Coiled leads hang on two hooks at the back of a theatre cart. Please design the piece that joins those hooks to the mast.

Datum is the midpoint between two M4 threads in the mast's flat rear face, which lie 18 mm to either side at the same height. The mast is 100 mm wide with 8 mm corner radii, and its wall is 4 mm thick. The hooks are 10 mm stainless rod. Their uprights stand vertical, 40 mm to either side, and are straight from 37 mm below the datum to 30 mm above it. They are to be welded on.

Allow 30 N on each hook, 86 mm behind its upright's axis. Everything is wiped with disinfectant daily. Quantity: 30 a year.

The rods are stainless and get welded, so the plate is stainless 304 too. It is cut by laser, drilled, and polished together with its hooks.

It measures 96 × 50 mm with 4 mm corners. The width carries both uprights and stays 2 mm inside the mast's edges. The height gives each rod 50 mm to be welded along, all within its straight part.

Thickness is 5 mm. Each hook twists its end of the plate with 30 × 96 = 2,900 N mm, which makes about 7 MPa in a 50 × 5 section. Both hooks together pry on the lower edge, 25 mm under the screws: 5,800 / 25 = 230 N, or 115 N for each M4. Two 4.5 mm clearance holes between the hooks are all it needs.

The part in build123d (millimetres):

```python
"""Hook plate, in the cart's frame: x points to the rear, z up from the floor. The brief's datum is at (284, 0, 833)."""

from typing import NamedTuple
from build123d import *

X, Y, Z = Vector(1, 0, 0), Vector(0, 1, 0), Vector(0, 0, 1)
ADD = Mode.ADD
CUT = Mode.SUBTRACT
HERE = Location()
CLEARANCE = {2: 2.4, 2.2: 2.6, 2.5: 2.9, 2.9: 3.4, 3: 3.4, 4: 4.5, 5: 5.5, 6: 6.6, 8: 9}
COUNTERBORE = {2: 4.5, 2.2: 5, 2.5: 5.5, 2.9: 6.5, 3: 6.5, 4: 8.5, 5: 9.5, 6: 11, 8: 14}
HEADS = {  # diameter, height, key
    "ISO4762": {2: (3.8, 2, 1.5), 2.5: (4.5, 2.5, 2), 3: (5.5, 3, 2.5), 4: (7, 4, 3), 5: (8.5, 5, 4), 6: (10, 6, 5), 8: (13, 8, 6)},
    "ISO7380": {2.5: (4.7, 1.4, 1.5), 3: (5.7, 1.65, 2), 4: (7.6, 2.2, 2.5), 5: (9.5, 2.75, 3)},
    "TAPPING": {2.2: (4.2, 1.83, 1.5), 2.9: (5.5, 2.41, 2)},
    "ISO4026": {3: (3, 0, 1.5), 4: (4, 0, 2)},
}
CAP, BUTTON, TAPPING, GRUB = HEADS


class Screws(NamedTuple):
    """A pattern of like screws. way: where their heads face; grip: what they pass before the thread begins."""
    kind: str
    d: float
    length: float
    grip: float
    way: Vector
    points: list

    @property
    def name(self):
        return {CAP: "Cap screw M", BUTTON: "Button screw M", TAPPING: "Tapping screw ", GRUB: "Set screw M"}[self.kind] + f"{self.d:g}x{self.length:g}"

    @property
    def seats(self):
        return [facing(p, self.way) for p in self.points]


def facing(point, way):
    """The place at a point whose z looks that way."""
    return Location(Plane(Vector(point), z_dir=way))


def grid(xs, ys, zs):
    return [(x, y, z) for x in xs for y in ys for z in zs]


def both(size, middle=0):
    return middle - size, middle + size


MAST_X = (224, 284)
MAST_Y = 50
HOOK_PLATE_T = 5
HOOK_PLATE_Z = (808, 858)
HOOK_SCREWS = Screws(BUTTON, 4, 10, HOOK_PLATE_T, X, grid([MAST_X[1] + HOOK_PLATE_T], both(18), [sum(HOOK_PLATE_Z) / 2]))


def outline(points):
    """A sketch through corners (x, y), or (x, y, radius) where they are rounded."""
    with BuildSketch() as sketch:
        with BuildLine():
            Polyline(*[p[:2] for p in points], close=True)
        make_face()
        for x, y, r in (p for p in points if len(p) > 2 and p[2]):
            fillet(sketch.vertices().sort_by_distance((x, y, 0))[0], r)
    return sketch.sketch


def slab(sketch, axis, span, mode=ADD):
    """Extrudes a sketch, or a list of corners, along an axis. Its plane is yz for X, xz for Y, xy for Z."""
    sketch = outline(sketch) if isinstance(sketch, list) else sketch
    plane, way = {"X": (Plane.YZ, X), "Y": (Plane.XZ, Y), "Z": (Plane.XY, Z)}[axis]
    extrude(Pos(way * min(span)) * (plane * sketch), amount=max(span) - min(span), dir=way, mode=mode)


def block(xs, ys, zs, mode=ADD, r=0, axis="Z"):
    """A box between limits, with the edges along one axis rounded."""
    us, vs, span = {"X": (ys, zs, xs), "Y": (xs, zs, ys), "Z": (xs, ys, zs)}[axis]
    slab([(us[i], vs[k], r) for i, k in ((0, 0), (1, 0), (1, 1), (0, 1))], axis, span, mode)


def turned(profile, places=(HERE,), mode=ADD):
    """Revolves a profile of (radius, z) about the z of each place."""
    with BuildPart(mode=Mode.PRIVATE) as body:
        revolve(Plane.XZ * outline(profile), Axis.Z)
    add([place * body.part for place in places], mode=mode)


def drilled(d, depth, places, above=0):
    """Plain holes, down from each place."""
    turned([(0, above), (d / 2, above), (d / 2, -depth), (0, -depth)], places, CUT)


def passes(screws, sunk=0, above=0):
    """Clearance holes for a pattern of screws, counterbored if their heads are sunk."""
    drilled(CLEARANCE[screws.d], screws.grip + above, screws.seats, above)
    if sunk:
        drilled(COUNTERBORE[screws.d], 0, screws.seats, sunk)


with BuildPart() as plate:
    block((MAST_X[1], MAST_X[1] + HOOK_PLATE_T), both(MAST_Y - 2), HOOK_PLATE_Z, r=4, axis="X")
    passes(HOOK_SCREWS)

result = plate.part
```
